A rail robot collects its current with sprung carbon shoes. This part closes the top of the holder over the two shoes of one pole.

1. Shoes: 7 mm across by 11 along the rail, centred 15 mm to either side of the part's middle. Each has a foot 14 mm long along the rail.
2. Guide both shoes as they slide up and down. Off the rail, stop their feet; a spring pushes each with about 4 N at most.
3. The part sits on a nylon platform 56 mm long. The conductor bar passes 10 mm above that platform and must not be touched. Nor must the switching magnets glued under the bar: they hang 2 mm lower and pass over the part's outer edge.
4. Across the rail there is room for 12 mm to either side of the shoes' centre line.
5. The platform has pilot holes for two 2.9 mm thread-forming screws, 5.5 mm to either side of the middle, across the rail.
6. Carbon dust, damp; it must insulate. 120 a year.

The part has to insulate, guide and come off for new shoes, under almost no load. Sintered PA12 does that without a tool, which suits 120 a year.

- It is a plate 23 × 56 × 6 mm. Six thick leaves 4 mm of air under the conductor bar, 2 mm under its magnets, and gives the shoes a guide of useful length.
- Two windows of 7.5 × 11.5 mm leave 0.25 mm round each shoe, so it slides without tipping much.
- The 14 mm foot is longer than the window and catches 1.25 mm at each end. That stops the shoe when there is no bar above it.
- The screws stand between the windows, where the plate is solid. Their heads lie in 6.5 mm recesses, 3 mm deep. A head is about 2.4 mm high, so no metal stands up toward the live bar.

The part in build123d (millimetres):

```python
"""Brush cap."""

from functools import cache
from build123d import *

HOLDER = (72, 56, 95)
BRUSH = (7, 11, 25)
BRUSH_PITCH = 30
BRUSH_CAP = (23, 6)
CLEAR = {3: 3.4, 4: 4.5, 5: 5.5, 6: 6.6, 8: 9, 12: 13.5}
X = (1, 0, 0)
Z = (0, 0, 1)
BOTH = (1, -1)
DOWN = (Align.CENTER, Align.CENTER, Align.MAX)
CUT = Mode.SUBTRACT


def seat(at, way=Z, x=None):
    """A place whose z points along way; a screw's head lies on that side."""
    return Location(Plane(at, x_dir=x or (Z if abs(way[2]) < 0.5 else X), z_dir=way))


def seats(points, z, way=Z):
    return [seat((x, y, z), way) for x, y in points]


def block(x0, x1, y0, y1, z0, z1, mode=Mode.ADD):
    with Locations(((x0 + x1) / 2, (y0 + y1) / 2, (z0 + z1) / 2)):
        Box(abs(x1 - x0), abs(y1 - y0), abs(z1 - z0), mode=mode)


def drill(places, d, depth, start=0, mode=CUT):
    with Locations(*[p * Pos(0, 0, -start) for p in places]):
        Cylinder(d / 2, depth, align=DOWN, mode=mode)


def outline(points, radius=0, inset=0):
    """A polygon's face with rounded corners, set in all round."""
    turning = sum(a[0] * b[1] - a[1] * b[0] for a, b in zip(points, points[1:] + points[:1]))
    with BuildSketch() as sketch:
        Polygon(*(points if turning > 0 else points[::-1]), align=None)
        if radius:
            fillet(sketch.vertices(), radius)
        if inset:
            offset(amount=-inset)
    return sketch.face()


def corners(x0, x1, y0, y1):
    return [(x0, y0), (x1, y0), (x1, y1), (x0, y1)]


BRUSH_CAP_SCREWS = seats([(s * 5.5, 0) for s in BOTH], 3)


def brush_guide(x, y, length, low, high):
    block(x - BRUSH[0] / 2 - 0.25, x + BRUSH[0] / 2 + 0.25, y - length / 2 - 0.25, y + length / 2 + 0.25, low, high, CUT)


@cache
def make_brush_cap():
    """It guides the two shoes of a pole, and stops their feet when the robot is off the rail."""
    wide, thick = BRUSH_CAP
    with BuildPart() as cap:
        extrude(outline(corners(-wide / 2, wide / 2, -HOLDER[1] / 2, HOLDER[1] / 2), 3), amount=thick)
        for s in BOTH:
            brush_guide(0, s * BRUSH_PITCH / 2, BRUSH[1], 0, thick)
        drill(BRUSH_CAP_SCREWS, CLEAR[3], 3)
        drill(BRUSH_CAP_SCREWS, 6.5, thick, -thick)
    return cap.part


result = make_brush_cap()
```
